- Carries the flux of a four-pole induction rotor; 512 sheets make a core 256 mm long, or 204,800 sheets a year.
- Turns at up to 10,000 rpm in a stator bore of 130 mm, with 0.75 T in the air gap.
- Sits on a 60.09 mm shaft seat and must stay tight.
- 28 aluminium bars are cast through the pile, each carrying 303 A at no more than 3.5 A/mm². At the core's ends they pass steel cups through openings centred on radius 53.25, 16.5 mm long radially and 5 wide.
- Bars are skewed by 10° over the length.

Each bar needs 303 / 3.5 = 87 mm², and the teeth between must not choke the flux. A pear-shaped hole does both: 6.4 mm wide near the rim, 3.2 mm at the foot, 88 mm² in all. The teeth stay 7.2 mm wide from top to bottom and carry about 1.5 T.

The holes are closed by bridges of only 0.6 mm. They hold the metal in during casting, and are so thin that little flux leaks across.

The finished diameter of 129.1 mm leaves an air gap of 0.45 mm. The 60 mm bore is 0.09 mm under the shaft seat, so every sheet grips.

M400-50A, 0.5 mm thick, is stamped; this quantity pays for a die. The rim is blanked with stock, and the assembled core is ground true to the bearing seats.

The part in CadQuery (millimetres):

```python
"""Rotor lamination. Every sheet is shrunk onto the shaft, and the finished core is ground true to the bearing seats."""

from math import asin, cos, degrees, radians, sin
import cadquery as cq

SHEET = 0.5
BORE = 130
AIR_GAP, CORE_SEAT = 0.45, 60
ROTOR = BORE - 2 * AIR_GAP
BARS, BRIDGE = 28, 0.6  # the bars lie under bridges so thin that little flux leaks across
BAR_HEAD, BAR_FOOT, BAR_FOOT_R = 6.4, 3.2, 46.5  # a pear of 88 mm2, between teeth of even width


def polar(r, angle):
    return r * cos(radians(angle)), r * sin(radians(angle))


def mirrored(half):
    return half + [(x, -y) for x, y in half[::-1]]


def bar_section():
    head_at, head, foot = ROTOR / 2 - BRIDGE - BAR_HEAD / 2, BAR_HEAD / 2, BAR_FOOT / 2
    dx, dy = polar(1, 90 + degrees(asin((head - foot) / (head_at - BAR_FOOT_R))))
    corners = mirrored([(BAR_FOOT_R + foot * dx, -foot * dy), (head_at + head * dx, -head * dy)])
    return (
        cq.Workplane("XY")
        .moveTo(*corners[0])
        .lineTo(*corners[1])
        .threePointArc((head_at + head, 0), corners[2])
        .lineTo(*corners[3])
        .threePointArc((BAR_FOOT_R - foot, 0), corners[0])
        .close()
        .val()
    )


bar = bar_section()

lamination = (
    cq.Workplane("XY")
    .circle(ROTOR / 2)
    .circle(CORE_SEAT / 2)
    .extrude(SHEET)
    .cut(
        cq.Workplane("XY")
        .polarArray(0, 0, 360, BARS)
        .eachpoint(lambda loc: bar.moved(loc))
        .extrude(SHEET)
    )
)

result = lamination
```
